In a robot's shoulder a toothed belt drives a strain wave reducer. This shaft joins pulley and wave generator. Datum: the reducer's fixed face, plus toward the belt.

| Neighbour | From, to (mm) | Bore |
|---|---|---|
| Pulley | 7 to 18.5 | 12 mm, flat 5.02 mm from the axis, from 10.5 outward |
| Ball bearing 6801 | 1 to 6 | 12 mm |
| Wave generator | −11 to −4 | 17 mm, flat 8.12 mm from the axis |
| Ball bearing 6801 | −39 to −34 | 12 mm |

- The shaft enters the reducer from the belt side, through 18 mm openings.
- Torque 1.3 N m at peak, 400 rpm, reversing. Belt pull 65 N on a 40 mm pulley.
- Both flats face the same way.
- 150 a year.

Two bearings 40 mm apart carry the shaft, with the pulley just outside one of them. I turn it in C45 steel, 57.5 mm long, and grind the seats.

The thickest seat, 16.98 mm for the wave generator, is in the middle. Everything ahead of it is 14.5 mm or less, so the shaft slides in from the belt side, and the outer bearing and the pulley follow over the other end. The 14.5 mm steps also give both 12 mm bearings a shoulder.

Torque goes through flats: one 8.1 mm from the axis in the wave generator, one 5 mm from the axis in the pulley. Reversing load then does not hang on a set screw's grip.

The pulley seat is the weakest section. Taken as a round 11 mm bar, 1.3 N m gives 16 × 1,300 / (π × 11³) = 5 MPa of shear.

CAD program (build123d, mm):

```python
"""Shoulder input shaft."""

import math
from functools import cache
from types import SimpleNamespace as Sizes
from build123d import *

CUT = Mode.SUBTRACT


def polar(radius, angle):
    return radius * math.cos(math.radians(angle)), radius * math.sin(math.radians(angle))


def bolt_circle(diameter, count, first=None):
    return [polar(diameter / 2, (180 / count if first is None else first) + 360 * k / count) for k in range(count)]


LEAD_IN = 0.4
PUSH = 0.02
SNUG = 0.01  # bearing seats: m5 on ground shafts, M7 in housings
GEAR_25 = Sizes(d=85, body=85, length=37, out=64, pilot=30, bore=18, fix=bolt_circle(76, 8, 0), fix_m=4, screws=bolt_circle(42, 8), m=5, stop=(38, 0), stop_m=5)
SHAFT_D = 17
PULLEY_BORE, PULLEY_FLAT, HUB_FLAT = 12, 5, 8.1  # flats are measured from the axis
HUB_SEAT = SHAFT_D - PUSH


def block(x0, x1, y0, y1, z0, z1, radius=0, plane=Plane.XY, mode=Mode.ADD):
    with BuildSketch(plane.offset(z0)) as sketch:
        with Locations(((x0 + x1) / 2, (y0 + y1) / 2)):
            Rectangle(abs(x1 - x0), abs(y1 - y0))
        if radius:
            fillet(sketch.vertices(), radius)
    extrude(sketch.sketch, amount=z1 - z0, dir=plane.z_dir, mode=mode)


def pocket(x0, x1, y0, y1, z0, z1, radius=0, plane=Plane.XY):
    block(x0, x1, y0, y1, z0, z1, radius, plane, CUT)


def turned(*profile, mode=Mode.ADD):
    """Revolves corners (diameter, z) about z; a third number chamfers that corner."""
    with BuildSketch(Plane.XZ) as sketch:
        Polygon(*((p[0] / 2, p[1]) for p in profile), align=None)
        for d, z, size in (p for p in profile if len(p) == 3):
            chamfer(sketch.vertices().sort_by_distance((d / 2, z))[0], size)
    revolve(sketch.sketch, Axis.Z, mode=mode)


def flat(x, z0, z1):
    pocket(x, 2 * x, -SHAFT_D, SHAFT_D, z0, z1)


@cache
def make_shoulder_input_shaft():
    far, journal = -GEAR_25.length - 2, PULLEY_BORE + SNUG
    with BuildPart() as part:
        turned((0, far), (journal, far, LEAD_IN), (journal, far + 5), (14.5, far + 5), (14.5, -12), (HUB_SEAT, -12, LEAD_IN), (HUB_SEAT, -3), (14.5, -3), (14.5, 1),
               (journal, 1), (journal, 6.5), (PULLEY_BORE - PUSH, 6.5), (PULLEY_BORE - PUSH, 18.5, LEAD_IN), (0, 18.5))
        flat(HUB_FLAT, -12, -3)
        flat(PULLEY_FLAT, 10, 18.5)
    return part.part


result = make_shoulder_input_shaft()
```
